A charger's post is a folded steel channel, open at the back, with a sheathed supply cable inside. Once the cable is connected, the opening has to be closed against hands, weather and vermin. Sizes in mm, x from the post's middle, z from the ground.

- The post's back is flat between x ±87.5 and open between x ±67.5.
- M5 nuts sit in it at x ±79, at z 80, 405, 730 and 1,055.
- A cover over the base ends at z 40, and the post itself ends at z 1,098.
- The part comes off for inspection with ordinary tools, by one person.
- It carries no load but the odd knock, and stands outdoors in view.
- Yearly number: 2,000.

The post's back is already flat and framed by its lips, so a flat sheet closes it without a single fold. It is 175 mm wide, the full width of the flat, and overlaps the opening by 20 mm at each side. From z 41 to 1,097 it leaves 1 mm at both ends for the coating and tolerances.

I take 1 mm galvanised steel, laser-cut and powder coated. The lips support it along both edges and the screws hold it every 325 mm. At 175 x 1,056 x 1 mm it weighs 1.45 kg, easy to hold with one hand while the first screw goes in.

The eight holes are 6 mm for M5 screws. That half millimetre all round takes up the error of a folded post over a metre of height. Corners are rounded to 3 mm, so that they don't cut hands.

The part in OpenSCAD (millimetres):

```openscad
// Post cover, drawn lying flat: y is the height above the ground, and the face at z = 0 lies on the post's back.

$fn = 96;

THIN = 1;
BASE_H = 40;
POST_W = 185;
POST_R = 5;
POST_TOP = 1098;
POST_SCREWS = [for (x = [-79, 79], z = [80, 405, 730, 1055]) [x, z]];

eps = 0.01;

module span(x0, x1, y0, y1, r = 0) {
    offset(r = r)
        translate([x0 + r, y0 + r])
            square([x1 - x0 - 2 * r, y1 - y0 - 2 * r]);
}

half = POST_W / 2 - POST_R;

difference() {
    translate([0, 0, -THIN])
        linear_extrude(THIN)
            span(-half, half, BASE_H + 1, POST_TOP - 1, 3);
    for (p = POST_SCREWS)
        translate([p[0], p[1], -THIN - eps])
            cylinder(r = 3, h = THIN + 2 * eps);
}
```
